- When a robot's track carriage overruns, this part meets the two end buffers and passes their force into the carriage deck.
- Datum: the deck's flat underside, and the line midway between the buffers.
- Buffers: 125 mm in diameter, axes 125 mm below the deck and 65 mm to each side. They are soft foam and flatten by about 110 mm.
- Force: 2.8 kJ over 110 mm is 25 kN on average; take 50 kN at the peak, for both together.
- Free room: 225 mm below the deck and 130 mm to each side.
- The deck is 50 mm structural steel plate.
- 300 a year.

A plain block is enough: 220 mm wide, 60 thick and 190 long, sawn from S355 flat bar and welded upright under the deck. It needs no machining, because a foam buffer doesn't mind a rolled face.

The length takes it 2.5 mm past the buffers' lower edge, at 125 + 62.5 = 187.5 mm. In width it covers 110 mm to each side, so the outermost 17.5 mm of each round buffer stays unsupported. That is a thin segment of the circle.

The thickness carries the bending at the deck. There 50 kN at a lever of 125 mm give 50,000 × 125 / (220 × 60² / 6) = 47 MPa, well below the 335 MPa at which the steel yields in this thickness. S355 also welds readily to the deck.

The part in build123d (millimetres):

```python
"""Striker, drawn lying down: its length runs along y, centred. The end at y = 95 is welded to the deck's underside, the face at z = 60 meets the buffers, and x = 0 is midway between them."""

import math
from collections import namedtuple
from build123d import *

X, Y, Z = Vector(1, 0, 0), Vector(0, 1, 0), Vector(0, 0, 1)
Holes = namedtuple("Holes", "points out d depth kind pitch", defaults=["drill", 0])  # kind: drill, ream, dowel, notch, tap, tap through, spot; pitch: of a fine thread
LEAD_IN = 0.5
Seat = namedtuple("Seat", "at out d height void mouth keep lead", defaults=[0, 0, 0, (LEAD_IN, 45)])
Flat = namedtuple("Flat", "at out length width height")
Groove = namedtuple("Groove", "at out radius half width height")  # a slot on an arc, half degrees to each side of x


def facing(at, out):
    """The place at a point whose z axis is out."""
    return Plane(at, x_dir=Y if abs(out.X) > 0.999 else X - out * out.X, z_dir=out).location


def polar(radius, angle, z=0):
    return Vector(radius * math.cos(math.radians(angle)), radius * math.sin(math.radians(angle)), z)


PITCH = {3: 0.5, 4: 0.7, 5: 0.8, 6: 1, 8: 1.25, 10: 1.5, 12: 1.75, 16: 2, 20: 2.5, 24: 3, 30: 1.5}  # M30 has a fine thread here
STRIKER_T = 60


def spun(profile, place=Pos()):
    """A profile of (radius, z) or (radius, z, fillet), revolved about the z axis of a place."""
    with BuildPart() as part:
        revolve(Plane.XZ * outline(profile), Axis.Z)
    return place * part.part


def outline(points):
    """A polygon of (x, y) or (x, y, corner radius)."""
    area = sum(a[0] * b[1] - a[1] * b[0] for a, b in zip(points, [*points[1:], points[0]]))
    with BuildSketch() as sketch:
        Polygon(*[p[:2] for p in points[::1 if area > 0 else -1]], align=None)
        for x, y, radius in (p for p in points if len(p) == 3):
            fillet(sketch.vertices().sort_by_distance((x, y, 0))[0], radius)
    return sketch.sketch


def oblong(width, height, radius=0, at=(0, 0)):
    corner = (radius,) if radius else ()
    return outline([(at[0] + u * width / 2, at[1] + v * height / 2, *corner) for u, v in ((-1, -1), (1, -1), (1, 1), (-1, 1))])


def pear(x, small, large):
    """The outline round a circle of radius large at the origin and one of radius small at x, left of it."""
    angle = 90 + math.degrees(math.asin((large - small) / -x))
    far = Vector(x, 0)
    with BuildSketch() as sketch:
        with BuildLine():
            ThreePointArc(polar(large, -angle), (large, 0), polar(large, angle))
            Line(polar(large, angle), far + polar(small, angle))
            ThreePointArc(far + polar(small, angle), (x - small, 0), far + polar(small, -angle))
            Line(far + polar(small, -angle), polar(large, -angle))
        make_face()
    return sketch.sketch


def arc_slot(radius, half, width):
    with BuildSketch() as sketch:
        SlotArc(Edge.make_three_point_arc(polar(radius, -half), polar(radius, 0), polar(radius, half)), width)
    return sketch.sketch


def lead_length(lead):
    return lead[0] / math.tan(math.radians(lead[1]))


def prism(sketch, z0, z1, place=Pos()):
    with BuildPart() as part:
        extrude(Pos(0, 0, z0) * sketch, z1 - z0, Z)
    return place * part.part


def remove(*shapes):
    add(list(shapes), mode=Mode.SUBTRACT)


def machine(features):
    """Takes the machined features out of the part that is being built."""
    tools = []
    for f in features.values():
        if isinstance(f, Holes):
            r = f.d / 2
            profile = [(0, 1), (r, 1), (r, -f.depth), (0, -f.depth)]
            if f.kind == "spot":
                profile = [(0, 0), (r, 0), (r, f.depth), (0, f.depth)]
            if f.kind in ("notch", "dowel"):
                profile[3] = (0, -f.depth - 0.6 * r)
            if f.kind == "tap":
                core, floor = r - PITCH[f.d] / 2, -f.depth - 2 * PITCH[f.d]
                profile[3:] = [(core, -f.depth), (core, floor), (0, floor - core * math.tan(math.radians(20)))]
            tool = spun(profile)
            tools += [facing(p, f.out or Vector(p.X, p.Y).normalized()) * tool for p in f.points]
        elif isinstance(f, Seat):
            r, inner = f.d / 2, f.keep / 2
            wall = [(r, f.mouth - lead_length(f.lead)), (r + f.lead[0], f.mouth), (inner, f.mouth)] if f.mouth else [(r, f.height), (inner, f.height)]
            tools.append(spun([(inner, 0), (r, 0), *wall], facing(f.at, f.out)))
        elif isinstance(f, Flat):
            tools.append(prism(oblong(f.length, f.width, 10), 0, f.height, facing(f.at, f.out)))
        elif isinstance(f, Groove):
            tools.append(prism(arc_slot(f.radius, f.half, f.width), 0, f.height, facing(f.at, f.out)))
        else:
            a, b = Vector(f.a), Vector(f.b)
            tools.append(prism(pear(-(b - a).length, f.width / 2, f.width / 2), 0, f.height, Plane(b, b - a, f.out).location))
    if tools:
        remove(*tools)


Section = namedtuple("Section", "width height wall length features", defaults=[{}])
STRIKER = Section(220, STRIKER_T, 0, 190)
bar = STRIKER

with BuildPart() as part:
    with BuildSketch(Plane.XZ):
        add(oblong(bar.width, bar.height, 2 * bar.wall, (0, bar.height / 2)))
        if bar.wall:
            add(oblong(bar.width - 2 * bar.wall, bar.height - 2 * bar.wall, bar.wall, (0, bar.height / 2)), mode=Mode.SUBTRACT)
    extrude(amount=bar.length / 2, both=True)
    machine(bar.features)

result = part.part
```
